- Keeps a long helical antenna square to its reflector on a drone. It must be transparent to 5.8 GHz.
- Datum: centre of the reflector's front face, z along the beam. The reflector is 62 mm across.
- Antenna core, 207 mm long: a 3 mm thick blade reaching y = ±10.5, with a cross web out to x = ±6.1. Its foot widens to y = ±17 over the first 5 mm and has to be held down. The core is glued where it is guided.
- Copper coil around the core, outer radius 8.75 mm: don't touch it.
- This part goes on from the front, over core and coil, once the reflector is in place behind them.
- Four 2.2 mm screws come through the reflector at a radius of 27.5 mm, at 45°, and stand 4.9 mm proud.
- Core and coil: 39 g centred at z = 103; 0.9 N m in a hard landing.
- 300 a year, outdoors.

The core is a 207 mm cantilever, so it needs support well above its foot. A shell 41 mm high turns the 0.9 N m into about 22 N at the top. Powder-printed PA12 doesn't conduct, and printing makes the inner guides together with the shell.

The shell is 1.8 mm thick measured radially; square to its surface that is 1.8 mm at the reflector, but only 1.3 mm at the top, where it slopes 45°. It curves from a 31 mm radius at the reflector to 12.5 mm at the top, which is open so that it slides over the coil. Inside, two webs hold the edges of the blade in a 3.3 mm groove, with 0.15 mm each side for glue. They stop at a radius of 9.35 mm, 0.6 mm short of the coil.

At the base the groove widens to 34.6 mm, 5.15 mm high, over the core's foot. Once the screws pull the cone down, the foot is trapped against the reflector. Four bosses, 7.5 mm high, have 1.7 mm pilots 6 mm deep, so the screws don't bottom.

The part in build123d (millimetres):

```python
"""Helix cone."""

import math
from build123d import *

BASE = (Align.CENTER, Align.CENTER, Align.MIN)
PILOT_22 = 1.7
GLUE_GAP = 0.15
WALL = 1.6
HELIX_R = 7.75
WIRE_D = 2
FORMER_L, RIB_T, RIB_REACH, TOE = 207, 3, 10.5, (34, 5)
CONE, CONE_WALL = [(31, 0), (26, 21), (12.5, 41)], 1.8  # radius, height
HELIX_SCREWS = [(27.5 * math.cos(a), 27.5 * math.sin(a)) for a in map(math.radians, (45, 135, 225, 315))]

groove, clear = RIB_T + 2 * GLUE_GAP, HELIX_R + WIRE_D / 2 + 0.6
with BuildPart() as cone:
    with BuildSketch(Plane.XZ):
        with BuildLine():
            outer = ThreePointArc(*CONE)
            inner = ThreePointArc(*[(r - CONE_WALL, z) for r, z in CONE])
            Line(outer @ 0, inner @ 0)
            Line(outer @ 1, inner @ 1)
        make_face()
    revolve(axis=Axis.Z)
    with BuildSketch(Plane.YZ):
        with BuildLine():
            web = ThreePointArc(*[(r - CONE_WALL / 2, z) for r, z in CONE])
            Polyline(web @ 1, (clear, CONE[-1][1]), (clear, 0), web @ 0)
        make_face()
        mirror(about=Plane.YZ)
    extrude(amount=groove / 2 + WALL, both=True)  # two webs guide the former's spines
    Box(groove, 2 * (RIB_REACH + GLUE_GAP), FORMER_L, align=BASE, mode=Mode.SUBTRACT)
    Box(groove, TOE[0] + 4 * GLUE_GAP, TOE[1] + GLUE_GAP, align=BASE, mode=Mode.SUBTRACT)
    with Locations(*HELIX_SCREWS):
        Cylinder(2.6, 7.5, align=BASE)
        Cylinder(PILOT_22 / 2, 6, align=BASE, mode=Mode.SUBTRACT)

result = cone.part
```
